- Four of these hold a motor's rear bearing holder at a set distance from its front ring while resin is moulded round both. Afterwards they stay in the resin, and carry earth between the two castings.
- Both castings are aluminium. Their facing surfaces stand 23.5 mm apart, as set by a gauge and not by the rod.
- Each has a reamed blind hole, 2.5 H7, 5 deep, with a 0.3 mm chamfer; the two holes are in line.
- The rod must hold by itself, with nothing to tighten, and must not touch either hole's floor.
- The stator stack's surface lies 2.55 mm from the rod's axis.
- 120,000 a year.

With blind holes and no access later, a press fit is the simplest joint, and it also gives a metal contact for the earth. The rod is 2.55 mm across in holes of 2.5, and is knurled at both ends so that it bites into the aluminium.

It is 31.5 mm long: 23.5 between the faces and 4 in each casting. That leaves 1 mm free at the floor of each 5 mm hole, so the gauge can set the distance. Both ends have a 0.3 mm chamfer to start in the hole. The rod's surface stays about 1.3 mm clear of the stack, and resin fills that gap.

At 120,000 a year it is cut from C10C wire, sized and pointed in a header, which wastes almost nothing. Zinc plating protects it until it is moulded in.

The model, in build123d:

```python
"""Tie rod. Ties the rear bearing holder to the front ring, and carries the earth between them, past the stator stack.

The knurls at both ends are drawn plain, at the diameter over their crests."""

from build123d import *

STACK_AT = 22.5
FINGER_LAP = 20
ROD_D = 2.55
ROD_GRIP = 4
ROD_CHAMFER = 0.3
LEG_AT = 66


def section(*points):
    """Half of a round piece's section, from (radius, z) points."""
    with BuildSketch(Plane.XZ) as half:
        with BuildLine():
            Polyline(*points, close=True)
        make_face()
    return half.sketch


FINGER_END_AT = STACK_AT + FINGER_LAP
ROD_L = LEG_AT - FINGER_END_AT + 2 * ROD_GRIP
ROD_SECTION = [(0, 0), (ROD_D / 2 - ROD_CHAMFER, 0), (ROD_D / 2, ROD_CHAMFER), (ROD_D / 2, ROD_L - ROD_CHAMFER), (ROD_D / 2 - ROD_CHAMFER, ROD_L), (0, ROD_L)]

with BuildPart() as rod:
    revolve(section(*ROD_SECTION), Axis.Z)

result = rod.part
```
